- Ties a hollow upright column to the deck of a mobile robot.
- Datum: deck top z = 0; the column's round front is centred on x = y = 0.
- Column: 2 mm aluminium sheet, 104 mm wide inside, inner rear face at y = −198, inner corner radius 4 mm. It is closed above, so no tool gets inside.
- Deck: 6 mm aluminium, open to tools from below, with 6.6 mm holes at (±38, −182) and (±38, −70).
- Cables rise through a deck opening 48 × 100 mm, centred at y = −140. It must stay free.
- A round socket of 51 mm radius about the datum stands 2 mm above the deck.
- Load: 100 N in any direction, 457 mm above the deck.
- Disinfectant fog and wiping.
- 200 a year.

The pull makes 100 N × 457 mm = 46 N m. Sideways, two screws resist it over 76 mm, so each carries about 300 N. The column's thin sheet can't take that at four points, so a thick plate is welded inside its lower end.

Screws can only come from below, so the plate carries the M6 threads itself. At 6 mm it gives one diameter of thread. Each screw is 14 mm from the side wall. If 30 mm of plate works with it, the bending stress is 300 × 14 / 180 = 23 MPa, modest even for aluminium softened by the weld.

The plate is 103.8 mm wide, which leaves 0.1 mm a side for welding, and its corners follow the column's 4 mm bend. It ends at y = −58, 7 mm from the socket. A window matches the deck's opening for the cables. The material is 5052, which welds well and suits the column's sheet. The plate is laser cut flat, then tapped.

The part in build123d (millimetres):

```python
"""Column foot."""

from build123d import *

TANK_DECK_T = 6


def four(x, y, about=(0, 0)):
    return [(about[0] + i * x, about[1] + k * y) for k in (-1, 1) for i in (-1, 1)]


COLUMN_W = 108
COLUMN_FACE_Y = -200
COLUMN_T = 2
COLUMN_BEND = 4
COLUMN_SCREWS = four(38, 56, (0, -126))
COLUMN_WINDOW = (48, 100, -140)
FOOT_END_Y = -58
WELD_GAP = 0.1
CUT = Mode.SUBTRACT


def holes(d, at):
    with Locations(*at):
        Circle(d / 2, mode=CUT)


def column_window():
    with Locations((0, COLUMN_WINDOW[2])):
        RectangleRounded(*COLUMN_WINDOW[:2], 10, mode=CUT)


INSIDE_W = COLUMN_W - 2 * COLUMN_T

face = COLUMN_FACE_Y + COLUMN_T + WELD_GAP
with BuildPart() as foot:
    with BuildSketch():
        with Locations((0, (face + FOOT_END_Y) / 2)):
            RectangleRounded(INSIDE_W - 2 * WELD_GAP, FOOT_END_Y - face, COLUMN_BEND)
        column_window()
        holes(6, COLUMN_SCREWS)
    extrude(amount=TANK_DECK_T)

result = foot.part
```
